- Connects an air piston to the link that drives a gripper's jaws.
- Datum: top face of the piston at the bottom of its stroke, Z up.
- Piston: plastic, 6 mm bore, 13 mm long, with a recess 2.8 mm deep underneath for a 9 mm washer and an M3 screw. It must be clamped without crushing and sealed by an O-ring, 5.8 x 1, at its top.
- A loose ring magnet, 10 mm bore, lies round the piston's top and must be kept there.
- Guide: 6 mm bore with a 5.8 x 1.5 O-ring. Its foot, 11 mm across, is at Z 7.39 and must stop the rod after 5.89 mm.
- Link: underside at Z 18, keyway 4.6 mm wide and 1.2 mm deep, fixed by an M3 screw from above, at 0.9 N m. The rod must not turn while it is tightened.
- Load: 161 N pushing, 138 N pulling; air at 8 bar, some moisture.
- One per gripper, 4,000 a year.

About 14 mm² of steel is left round the thread at the top end. The screw sets its stress: 0.9 N m clamps with about 0.9 / (0.2 x 0.003) = 1,500 N. With the push of 161 N that is at most about 119 MPa, half of the 240 MPa or so at which annealed 303 stainless yields. So 303 is strong enough, and is chosen for easy turning and tapping and for moist air. The seal track is ground to 5.96 mm.

One collar, 12 mm across and 1.5 mm thick, does three jobs. It clamps the piston, covers the magnet's 10 mm bore, and meets the guide's foot after 5.89 mm.

Below the collar the rod is 10.16 mm long, 0.04 mm less than the piston's web. The washer nips the plastic by that much and then seats on metal, so the screw cannot crush it. This needs close lengths: at ±0.05 mm each, the piston could be loose by 0.06 mm or nipped by 0.14 mm. Plastic can't be held as closely as steel. So the rod's 10.16 mm is held to ±0.01 mm, and the piston's designer is asked to hold the web to 10.2 ±0.02 mm. That leaves a nip of 0.01 to 0.07 mm, at most 0.7% of the web. With a rod only 0.01 mm longer, the nip could fall to nothing.

The top carries a milled tongue, 4.5 x 1.4 mm. It is higher than the keyway is deep, so the link seats on its top. Both ends are reduced to 5.4 mm with 15° cones, so they pass the O-rings without cutting them. The two M3 holes are blind, so no air leaks through the rod.

CAD program (CadQuery, mm):

```python
"""Piston rod."""

from math import radians, tan
import cadquery as cq

M3 = 3
M3_CORE = 2.5
DRILL_POINT = 118
FLOOR_Z = 11
SEAL_CONE = 15  # degrees, wherever a seal is led in
SCREW_HOLE = 3.2
LINK_Z = 42
KEY_W, KEY_DEPTH = 4.6, 1.2  # across the underside, for the rod's tongue
PISTON_L = 13
RECESS_DEPTH = 2.8
ROD_Z = FLOOR_Z + PISTON_L
ROD_D, ROD_PLAY, ROD_END_D = 6, 0.04, 5.4  # the ends pass through the seals without touching
COLLAR_D, COLLAR_T = 12, 1.5
PISTON_NIP = 0.04  # the washer clamps the piston by so much before it seats on the rod
SPIGOT_L = PISTON_L - RECESS_DEPTH - PISTON_NIP  # plus or minus 0.01; the piston's web, plus or minus 0.02
ROD_L = LINK_Z + KEY_DEPTH - ROD_Z
TONGUE_W, TONGUE_H = KEY_W - 0.1, KEY_DEPTH + 0.2  # keeps the rod from turning while the screws are tightened
ROD_THREAD, ROD_DRILL = 6.5, 8
SIDES = (1, -1)


def point_length(d):
    """Height of a twist drill's cone."""
    return d / 2 / tan(radians(DRILL_POINT / 2))


def cone_length(wide, narrow):
    """Length of a seal's lead-in between two diameters."""
    return (wide - narrow) / 2 / tan(radians(SEAL_CONE))


def turned(*corners):
    """A turned shape from its section's (diameter, z) corners, revolved about Z."""
    return (
        cq.Workplane("XZ")
        .polyline([(d / 2, z) for d, z in corners])
        .close()
        .revolve(360, (0, 0), (0, 1))
    )


TRACK_D = ROD_D - ROD_PLAY
ROD_CONE = cone_length(TRACK_D, ROD_END_D)

tongue_z = ROD_L - TONGUE_H
rod = turned(
    (0, -SPIGOT_L), (ROD_END_D, -SPIGOT_L), (TRACK_D, ROD_CONE - SPIGOT_L), (TRACK_D, 0),
    (COLLAR_D, 0), (COLLAR_D, COLLAR_T), (TRACK_D, COLLAR_T), (TRACK_D, tongue_z - ROD_CONE),
    (ROD_END_D, tongue_z), (ROD_END_D, ROD_L), (0, ROD_L))

# Flats of the tongue
flats = (
    cq.Workplane("XY", origin=(0, 0, tongue_z))
    .pushPoints([(side * (TONGUE_W + ROD_D) / 2, 0) for side in SIDES])
    .rect(ROD_D, ROD_D)
    .extrude(TONGUE_H)
)
rod = rod.cut(flats)

# Both threads are blind, so that no air passes through the rod
thread = turned(
    (0, 0), (SCREW_HOLE, 0), (M3, -(SCREW_HOLE - M3) / 2), (M3, -ROD_THREAD),
    (M3_CORE, -ROD_THREAD), (M3_CORE, -ROD_DRILL), (0, -ROD_DRILL - point_length(M3_CORE)))
rod = (
    rod
    .cut(thread.translate((0, 0, ROD_L)))
    .cut(thread.rotate((0, 0, 0), (1, 0, 0), 180).translate((0, 0, -SPIGOT_L)))
)

result = rod
```
